- Joins a robot's gripper to the rotating flange of its wrist. One each, 30 a year.
- Datum: centre of the flange's face, z away from the wrist; x and y lie in the face. Sizes in mm.
- Flange: 63 across, 31.5 spigot 3 high, four M6 threads on a 50 circle at 45°, and a 6 mm dowel at x 25.
- A 6 mm stop pin must stand 6 proud towards the wrist at x −44. It takes 15 N m of roll torque.
- Two gripper plates, 6 thick, stand along the part with their inner faces at y ±40. Each is held by M4 screws at x ±50, z 4. The plates are 144 wide.
- The gripper's gearbox begins at z 15.
- Load: 34 N m of tilting moment from a knock at the jaws, besides a 5 kg payload.
- Outdoors.

The side screws enter this part's edges, and that sets its thickness. At 8 mm an M4 thread has 2 mm of metal on either side, and with the flange screws' heads below it still clears the gearbox. The plate is 144 × 80 mm in 6061-T6, laser cut, then drilled, tapped 14 mm deep in the edges and reamed.

Under 34 N m each gripper plate pulls with 34 / 0.08 = 425 N, 22 mm outside the flange screws. Even if only 80 mm of the length carries it, that bends the plate at about 11 MPa.

The centre hole is 31.7 mm, for the spigot. The dowel's hole is 6.02 mm, so the gripper lifts off. The stop pin's is 5.98 mm, so the pin stays; at 44 mm radius it takes 15 / 0.044 = 340 N. The plate is left bare and tumbled.

CAD program (build123d, mm):

```python
"""Palm roof. The origin lies in the middle of its thickness, 4 mm from the flange's face; both faces are alike."""

import math
from build123d import *

X, Y, Z = Vector(1, 0, 0), Vector(0, 1, 0), Vector(0, 0, 1)
BOTH = (1, -1)  # left and right, or front and rear
CLEAR = {2.5: 2.9, 3: 3.4, 4: 4.5, 5: 5.5, 6: 6.6, 8: 9, 10: 11}  # clearance holes, ISO 273 medium
TIGHT = 0.02


def sin(angle):
    return math.sin(math.radians(angle))


def cos(angle):
    return math.cos(math.radians(angle))


def ring_of(circle, count=4, first=45):
    """Evenly spaced places on a bolt circle."""
    return [(circle / 2 * cos(first + 360 * k / count), circle / 2 * sin(first + 360 * k / count)) for k in range(count)]


WEB_T = 8
EDGE_TAP = 15
ROLL_STOP_R = 44
FLANGE_BOLTS = 50
FLANGE_PILOT = 31.5
PALM_IN = 40
PALM_Y = 72
PALM_SCREW_Y = 50


def at(x=0.0, y=0.0, z=0.0, up=Z, along=None):
    """A place whose z axis points along up, and whose x axis along along."""
    return Location(Plane((x, y, z), x_dir=along or (Y if abs(up.X) > 0.9 else X), z_dir=up))


def holes(d, places, depth=None):
    with Locations(*places):
        Hole(d / 2, depth)


def outline(*points, plane=Plane.XY):
    """A polygon; a third number rounds that corner."""
    with BuildSketch(plane) as sketch:
        with BuildLine():
            Polyline(*[p[:2] for p in points], close=True)
        make_face()
        for x, y, r in [p for p in points if len(p) == 3]:
            fillet(sketch.vertices().sort_by_distance((x, y, 0))[0], r)
    return sketch.sketch


def panel(x0, x1, y0, y1, r=2):
    return outline((x0, y0, r), (x1, y0, r), (x1, y1, r), (x0, y1, r))


def edge_taps(thread, places, half, depth=EDGE_TAP):
    """Tapped holes in both edges of a plate that lies between two others."""
    holes(thread, [at(x, s * half, 0, Y * s) for x in places for s in BOTH], depth)


with BuildPart() as roof:
    extrude(panel(-PALM_Y, PALM_Y, -PALM_IN, PALM_IN, 1), WEB_T / 2, both=True)
    holes(FLANGE_PILOT + 0.2, [(0, 0)])
    holes(CLEAR[6], ring_of(FLANGE_BOLTS))
    holes(6.02, [(FLANGE_BOLTS / 2, 0)])
    holes(6 - TIGHT, [(-ROLL_STOP_R, 0)])  # for the stop pin
    edge_taps(4, (-PALM_SCREW_Y, PALM_SCREW_Y), PALM_IN, 14)

result = roof.part
```
